- Lower housing of a suction blower in a floor robot; it collects the air and turns it out to the left.
- Datum: impeller axis; x forward, y left, z above the floor.
- Impeller: 47 mm diameter, underside at z 50.5, 28,000 rpm.
- Lid: flat, welded on at z 58.
- Motor below: 25 mm diameter, 8 mm boss up to z 50, lugs at (0, ±16) with upper faces at z 42 for 2.2 mm screws. It needs cooling.
- Foam seal: presses on the plane x −33.5, y ±27, down to z 53.5.
- Obstacles: wheel housing at x above −19.7 for y above 29.5; a moving roller hood up to z 47.4 under the front of the scroll.
- Pressure 3,000 Pa, warm dusty air.
- 120,000 a year.

The hood allows only a shallow scroll, and the wheel housing only a narrow outlet. So the scroll is 9.5 mm deep, and its end and the snout drop to z 32 beside the motor. The snout is 13.5 mm wide outside. Inside it has 10.5 × 24.5 = 257 mm², where a shallow one would have 10.5 × 8 = 84.

A spiral of four arcs opens from about 1 mm off the impeller at the tongue to 8.5 mm at the rear. Walls are 1.5 mm, with rounded inside corners.

Where the scroll curves away from the seal, a flat land 50 mm long and 5 mm high backs the foam. Two bosses hang down to the motor's lugs. Two 3 mm holes under the impeller let it draw air past the motor.

Glass-filled nylon, injection moulded, stays stiff when warm and welds to a lid of the same material.

The model, in CadQuery:

```python
"""Volute."""

import math
import cadquery as cq

DRAFT = 0.6
SHUT = 3  # the lean of edges along which the mould's halves shut on each other
SMALL = 2.2
PILOT = 0.8
VOLUTE_Z = (48.5, 58)
BLOWER_WALL = 1.5
SNOUT_END = 58
SNOUT_LOW = 32
VOLUTE_REAR = -33.5
SNOUT_X = -20
MOUTH_HALF = 24
SEAL_LAND = 5
BLOWER_MOTOR_EARS = ((0, 16), (0, -16))
BLOWER_MOTOR_SEAT = 42


def block(x0, x1, y0, y1, z0, z1, draft=DRAFT):
    """A block from z0 to z1, narrowing on the way by the draft."""
    return (
        cq.Workplane("XY", origin=((x0 + x1) / 2, (y0 + y1) / 2, z0))
        .rect(x1 - x0, y1 - y0)
        .extrude(z1 - z0, taper=draft)
    )


def taper(length, draft=DRAFT):
    return abs(length) * math.tan(math.radians(draft))


def post(x, y, d, z0, z1, draft=DRAFT):
    return cq.Solid.makeCone(d / 2, d / 2 - taper(z1 - z0, draft), z1 - z0, cq.Vector(x, y, z0))


def corners(body):
    """The edges at which two faces of the solid meet in an inside corner."""
    solid = body.solids().val()
    edges = []
    for edge in solid.Edges():
        faces = edge.ancestors(solid, "Face").Faces()
        if len(faces) != 2:
            continue
        at = edge.positionAt(0.5)
        first, second = [face.normalAt(at) for face in faces]
        if first.cross(second).Length > 0.5 and solid.isInside(at + (first - second) * 0.1):
            edges.append(edge)
    return edges


def volute_shape(inset=0, end=SNOUT_END):
    """A four-centre spiral with a straight snout."""
    low, high = VOLUTE_Z
    r, x0, x1 = -VOLUTE_REAR - 1 - inset, VOLUTE_REAR + inset, SNOUT_X - inset
    floor = SNOUT_LOW + inset
    depth = high - floor
    lean = taper(depth)

    # A quarter of a cone about each corner of the square in the middle
    shape = cq.Workplane("XY", origin=(0, 0, floor)).rect(2, 2).extrude(depth)
    for radius, start, x, y in ((r, 180, -1, 1), (r - 2, 270, -1, -1), (r - 4, 0, 1, -1), (r - 6, 90, 1, 1)):
        quarter = cq.Solid.makeCone(radius - lean, radius, depth, angleDegrees=90)
        quarter = quarter.rotate(cq.Vector(0, 0, 0), cq.Vector(0, 0, 1), start)
        shape = shape.union(cq.Workplane(obj=quarter.translate(cq.Vector(x, y, floor))))

    snout = (
        cq.Workplane("XZ", origin=(0, 1, 0))
        .polyline([(x0, high), (x1, high), (x1 - lean, floor), (x0 + lean, floor)])
        .close()
        .extrude(1 - end)
    )

    # The end of the scroll and the snout are three times as deep, beside the motor
    room = (
        cq.Workplane("XY", origin=(0, 0, low + inset))
        .rect(200, 200)
        .extrude(high - low - inset)
        .union(block(-50, x1, inset - 18, 70, high, 20))
    )
    return shape.union(snout).intersect(room)


def behind_mouth():
    """All that lies behind the snout's mouth, which leans by SHUT."""
    return block(-100, 100, -100, SNOUT_END, VOLUTE_Z[1], 20, draft=SHUT)


(low, high), wall = VOLUTE_Z, BLOWER_WALL

volute = (
    volute_shape(0, SNOUT_END + 1)
    .intersect(behind_mouth())
    .cut(volute_shape(wall, SNOUT_END + 2))
)
volute = volute.newObject(corners(volute)).fillet(wall / 2)

# a flat land backs the seal where the scroll curves away
volute = volute.union(
    block(VOLUTE_REAR, VOLUTE_REAR + wall, -MOUTH_HALF - 1, MOUTH_HALF + 1, high, high - SEAL_LAND)
)
# the narrow corner between the land and the scroll
volute = volute.edges(
    cq.selectors.NearestToPointSelector((VOLUTE_REAR + wall, -8.6, high - SEAL_LAND / 2))
).fillet(wall / 4)

for x, y in BLOWER_MOTOR_EARS:
    volute = volute.union(cq.Workplane(obj=post(x, y, 4.8, BLOWER_MOTOR_SEAT, low, -DRAFT)))
for x, y in BLOWER_MOTOR_EARS:
    volute = volute.cut(cq.Workplane(obj=post(x, y, PILOT * SMALL, BLOWER_MOTOR_SEAT, low - 0.3)))

volute = volute.cut(cq.Workplane("XY", origin=(0, 0, low)).circle(8.2 / 2).extrude(wall))
# they draw cooling air over the motor
volute = volute.cut(
    cq.Workplane("XY", origin=(0, 0, low)).pushPoints([(15, 0), (-15, 0)]).circle(3 / 2).extrude(wall)
)

result = volute
```
